- This post holds the fixed end of a levelling rod above a robot's turning deck.
- Datum: the deck pad's face below the rod's pin; x forward, y up, z outward from the robot's middle plane.
- Rod pin: 12 mm shoulder screw with M10 thread at x = 0, y = 249. Its seat faces outward at z = 205.5; the rod's middle runs at z = 216.
- Deck pad: 102 by 44, centred at z = 148, 2 mm proud of the deck. It has M8 threads at x = ±40, z = 147 and x = ±16, z = 136, and 6 mm reamed holes at x = ±32, z = 134.
- Load: up to 5.4 kN along the rod, level and fore-and-aft at worst, when an end stop is hit. In normal work it is below 0.6 kN.
- The pin must not shift, as it sets the tool's level.
- Indoors, oil mist; 400 pieces a year.

5.4 kN at 249 mm is 1.34 kN·m at the foot. A blade 17 mm thick and 57 wide there sees about 150 MPa in bending. The rod runs some 50 mm outside the blade's middle, which adds twist. Cast aluminium yields not far above that, so the post is quenched and tempered 42CrMo4, zinc plated against the mist.

It is sand cast flat and fed through the sole and, with a feeder of its own, through the pin boss, which is too far from the sole to draw steel through the blade. The blade tapers to the pin, as the bending moment does, and has a shallow recess in its outer face. A rib rises to the pin boss and backs it when the rod slopes and pulls up or down. It hardly helps against the level load, which the boss, 28 mm thick, bears alone at about 110 MPa.

The shoe is 100 mm long and 8 thick under the screws. Four M8 at 24 kN press it down with 96 kN. They sit 6.5 mm inward of the sole's middle, so its outer corners are hardly pressed, and one starts to lift at 96 × 100 / 6 × (1 − 6 × 6.5 / 42) = 0.11 kN·m. In normal work, at 0.15 kN·m, only the corner's tip opens; when an end stop is hit, more of that edge does. The shoe can't tip: 1.34 kN·m shifts the 96 kN by 14 mm, and the sole reaches 50 mm. Two dowels keep the pin's place. Sole, holes, screw seats and pin boss are machined.

The part in build123d (millimetres):

```python
"""Anchor post."""

import math
from functools import cache
from typing import NamedTuple
from build123d import *

SHOULDER_OUT, SHOULDER_UP = 200, 426
REAR_PIN = (-225, 69)  # the rod's pin from the robot's shoulder axis, forward and up
REAR_ROD_Y = 216
STOCK = 3
DRAFT = 1
LEAD_IN = 0.5
GASKET_SEAT = 1.35
PITCH = {3: 0.5, 4: 0.7, 5: 0.8, 6: 1, 8: 1.25, 10: 1.5, 12: 1.75, 14: 2}
CLEARANCE = {3: 3.4, 4: 4.5, 5: 5.5, 6: 6.6, 8: 9, 10: 11, 12: 13.5, 14: 15.5}
DECK_TOP = 244
PAD_HIGH = 2
BALL_WIDE = 16
PIN_BOSS_R = 15
POST_IN, POST_OUT, POST_FOOT_WIDE, POST_SHOE, POST_SHOE_THICK = 158, 175, 57, (100, 42), 8
POST_SCREW, POST_DOWEL = 8, 6
PIN = 12
PIN_THREAD = 10
PIN_TIP = 16
PIN_PILOT = 10.5
PIN_WASHER = (13, 24, 0, 2.5)


def polar(radius, angle, about=(0, 0)):
    return about[0] + radius * math.cos(math.radians(angle)), about[1] + radius * math.sin(math.radians(angle))


def face(origin, normal, x=(1, 0, 0)):
    return Plane(origin, x_dir=x, z_dir=normal)


def level(z, x=0, y=0):
    """A face that looks along +z."""
    return face((x, y, z), (0, 0, 1))


def mirrored(spots):
    """The same spots as a face that looks along -z sees them."""
    return [(x, -y) for x, y in spots]


class Hole(NamedTuple):
    """Drilled to depth; tapped to the depth "tap" if that is given, when d is the thread."""
    on: Plane
    spots: list
    d: float
    depth: float
    tap: float = 0
    pitch: float = 0
    ream: bool = False
    through: bool = False

    def seats(self, grip=0):
        return [self.on.location * Pos(x, y, grip) for x, y in self.spots]

    def threads(self):
        return [{"male": False, "d": self.d, "pitch": self.pitch or PITCH[self.d], "from": tuple(self.on.from_local_coords((x, y, 0))),
                 "to": tuple(self.on.from_local_coords((x, y, -self.tap)))} for x, y in self.spots if self.tap]


class Bore(NamedTuple):
    """A flat-bottomed round cut, or a round face if its depth is 0. "above": metal over the face; "cored": the hole that is there before."""
    on: Plane
    d: float
    depth: float = 0
    above: float = 0
    cored: float = 0
    fit: bool = False
    spots: list = [(0, 0)]


class Flat(NamedTuple):
    """A milled rectangle about the face's origin."""
    on: Plane
    wide: float
    high: float
    above: float = STOCK + 1
    corner: float = 10


class Slot(NamedTuple):
    """One pass of an end mill along the face's x, between the centres of its ends."""
    on: Plane
    long: float
    width: float
    above: float


class Groove(NamedTuple):
    """The seat of a gasket: a rounded rectangle about the face's origin, by its middle line."""
    on: Plane
    wide: float
    high: float
    corner: float = 8
    width: float = 4

    def rim(self, out):
        return self.wide + 2 * out, self.high + 2 * out, self.corner + out

    def ring(self, width):
        return Face(rounded(*self.rim(width / 2)).outer_wire(), [rounded(*self.rim(-width / 2)).outer_wire()])


def tapped(on, spots, size, deep, pitch=0):
    return Hole(on, spots, size, deep + 3 * (pitch or PITCH[size]), deep, pitch)


def drilled(on, spots, d, thick, ream=False):
    return Hole(on, spots, d, thick, ream=ream, through=True)


def turned(profile, on=Plane.XY):
    """A solid of revolution about the face's normal, from corners (radius, z) or (radius, z, fillet)."""
    with BuildPart() as part:
        with BuildSketch(Plane.XZ):
            add(outline(profile))
        revolve(axis=Axis.Z)
    return part.part.moved(on.location)


def outline(corners):
    """A face from corners (x, y) or (x, y, fillet)."""
    with BuildSketch() as sketch:
        with BuildLine():
            Polyline([c[:2] for c in corners], close=True)
        make_face()
        for c in corners:
            if len(c) > 2:
                fillet(sketch.vertices().sort_by_distance((*c[:2], 0))[0], c[2])
    return sketch.face()


def belt(wheels, inset=0):
    """The face inside a belt that runs anticlockwise round wheels (x, y, radius); a negative radius presses it in."""
    wheels, runs, edges = [(x, y, r - inset) for x, y, r in wheels], [], []
    for a, b in zip(wheels, wheels[1:] + wheels[:1]):
        side = math.degrees(math.atan2(b[1] - a[1], b[0] - a[0]) - math.acos((a[2] - b[2]) / math.dist(a[:2], b[:2])))
        runs.append((Vector(polar(a[2], side, a)), Vector(polar(b[2], side, b))))
    for (start, end), (after, _) in zip(runs, runs[1:] + runs[:1]):
        edges += [Edge.make_line(start, end), Edge.make_tangent_arc(end, end - start, after)]
    return Face(Wire(edges))


def prism(shape, start, end, taper=0, on=Plane.XY):
    """The face drawn from start to end along a plane's normal, narrowing by taper."""
    if not taper:
        return Solid.extrude(shape, (0, 0, end - start)).moved(on.location * Pos(0, 0, start))
    rim = shape.outer_wire()
    drawn = rim.offset_2d(-abs(end - start) * math.tan(math.radians(taper)), kind=Kind.INTERSECTION)
    return Solid.make_loft([rim.moved(Pos(0, 0, start)), drawn.moved(Pos(0, 0, end))], ruled=True).moved(on.location)


def rounded(wide, high, corner, at=(0, 0)):
    return belt([(at[0] + i * (wide / 2 - corner), at[1] + j * (high / 2 - corner), corner) for i, j in ((1, 1), (-1, 1), (-1, -1), (1, -1))])


def disc(radius, at=(0, 0)):
    return Face(Wire.make_circle(radius)).moved(Pos(*at))


def cutter(feature):
    """The room that one machined feature takes, on its face's origin."""
    if isinstance(feature, Flat):
        return prism(rounded(feature.wide, feature.high, feature.corner), 0, feature.above)
    if isinstance(feature, Slot):
        return prism(belt([(way * feature.long / 2, 0, feature.width / 2) for way in (1, -1)]), 0, feature.above + 1)
    if isinstance(feature, Groove):
        return prism(feature.ring(feature.width), -GASKET_SEAT, 0)
    r, depth = feature.d / 2, feature.depth
    if isinstance(feature, Bore):
        mouth = [(r, -LEAD_IN), (r + LEAD_IN, 0)] if feature.fit else [(r, feature.above)]
        return turned([(0, -depth), (r, -depth), *mouth, (0, mouth[-1][1])])
    core = r - (feature.pitch or PITCH[feature.d]) / 2 if feature.tap else r
    if feature.through and feature.tap in (0, depth):
        return turned([(0, -depth), (r, -depth), (r, 0), (0, 0)])
    thread = [(core, -feature.tap), (r, -feature.tap)] if feature.tap else []
    return turned([(0, -depth - (not feature.through) * core * math.tan(math.radians(20))), (core, -depth), *thread, (r, 0), (0, 0)])


def machine(*features):
    """Cuts the features from the part that is being built."""
    for feature in features:
        tool = cutter(feature)
        add([tool.moved(feature.on.location * Pos(*spot)) for spot in getattr(feature, "spots", [(0, 0)])], mode=Mode.SUBTRACT)


def pin_seat(on):
    """A boss for a rod's pin: the washer's face, a pilot for the pin's shoulder, and the thread behind it."""
    return {"face": Bore(on, 2 * PIN_BOSS_R + 6, above=STOCK), "pilot": Bore(on, PIN, PIN_PILOT, fit=True), "thread": tapped(on.offset(-PIN_PILOT), [(0, 0)], PIN_THREAD, PIN_TIP + 1)}


def named(prefix, features):
    return {f"{prefix} {name}": feature for name, feature in features.items()}


POST_X, POST_TOP = -SHOULDER_OUT - REAR_PIN[0], SHOULDER_UP + REAR_PIN[1]
SHOE_AT, PAD_TOP = (POST_X, POST_OUT - 6 - POST_SHOE[1] / 2), DECK_TOP + PAD_HIGH
SHOE_SCREWS = [(POST_X + x, SHOE_AT[1] + y) for x, y in ((-40, -1), (-16, -12), (16, -12), (40, -1))]
SHOE_DOWELS = [(POST_X + way * 32, SHOE_AT[1] - 14) for way in (1, -1)]
PIN_GAP = BALL_WIDE / 2 + PIN_WASHER[3]
REAR_BOSS_OUT = REAR_ROD_Y - PIN_GAP


def rib(start, end, foot, top, rise=0.2, half=4.5):
    """A drafted rib that rises from a plate to the top of a boss; "rise": its height at the start."""
    way = 1 if top > foot else -1
    along = Vector(*end) - Vector(*start)
    with BuildPart() as part:
        for at, height in ((start, foot + way * rise), (end, top)):
            with BuildSketch(Plane((*at, 0), x_dir=Vector(0, 0, 1).cross(along), z_dir=along)):
                add(outline([(-half, foot - way * 2), (half, foot - way * 2), (half - 2, height), (2 - half, height)]))
        loft(ruled=True)
    return part.part


POST_HIGH = POST_TOP - PAD_TOP
POST_SOLE = face((0, 0, 0), (0, -1, 0))
POST_SCREWS = [(POST_X - x, y) for x, y in SHOE_SCREWS]
POST_CUTS = {
    "sole": Flat(POST_SOLE.shift_origin((0, 0, SHOE_AT[1] + 3)), POST_SHOE[0] + 24, POST_SHOE[1] + 30),
    "shoe holes": drilled(POST_SOLE, POST_SCREWS, CLEARANCE[POST_SCREW], POST_SHOE_THICK + 1),
    "dowel holes": drilled(POST_SOLE, [(POST_X - x, y) for x, y in SHOE_DOWELS], POST_DOWEL, POST_SHOE_THICK + 3, ream=True),
    "screw seats": Bore(face((0, POST_SHOE_THICK, 0), (0, 1, 0)), 16, above=STOCK, spots=mirrored(POST_SCREWS)),
    **named("pin", pin_seat(level(REAR_BOSS_OUT, 0, POST_HIGH))),
}


@cache
def post_body():
    """A tapered blade with a recessed face, on a shoe; a rib carries the pin boss."""
    half, parting = POST_FOOT_WIDE / 2, POST_OUT - 6
    plan = belt([(half - 2, 0, 2), (0, POST_HIGH, PIN_BOSS_R), (2 - half, 0, 2)])
    with BuildPart() as body:
        add([prism(plan, parting, side, 2) for side in (POST_IN, POST_OUT)])
        add(prism(belt([(half - 10, 30, 3), (0, POST_HIGH - 22, 10), (10 - half, 30, 3)]), POST_OUT + 1, POST_OUT - 2, 15), mode=Mode.SUBTRACT)
        add(prism(rounded(POST_SHOE[0], POST_SHOE_THICK + 5, 1.5, (0, POST_SHOE_THICK / 2)), parting, parting - POST_SHOE[1], DRAFT))
        add(prism(disc(PIN_BOSS_R - 1, (0, POST_HIGH)), parting, REAR_BOSS_OUT + 2, DRAFT))
        add(rib((0, POST_HIGH - 115), (0, POST_HIGH), POST_OUT - 2, REAR_BOSS_OUT - 3))
    return body.part


with BuildPart() as post:
    add(post_body())
    machine(*POST_CUTS.values())

result = post.part
```
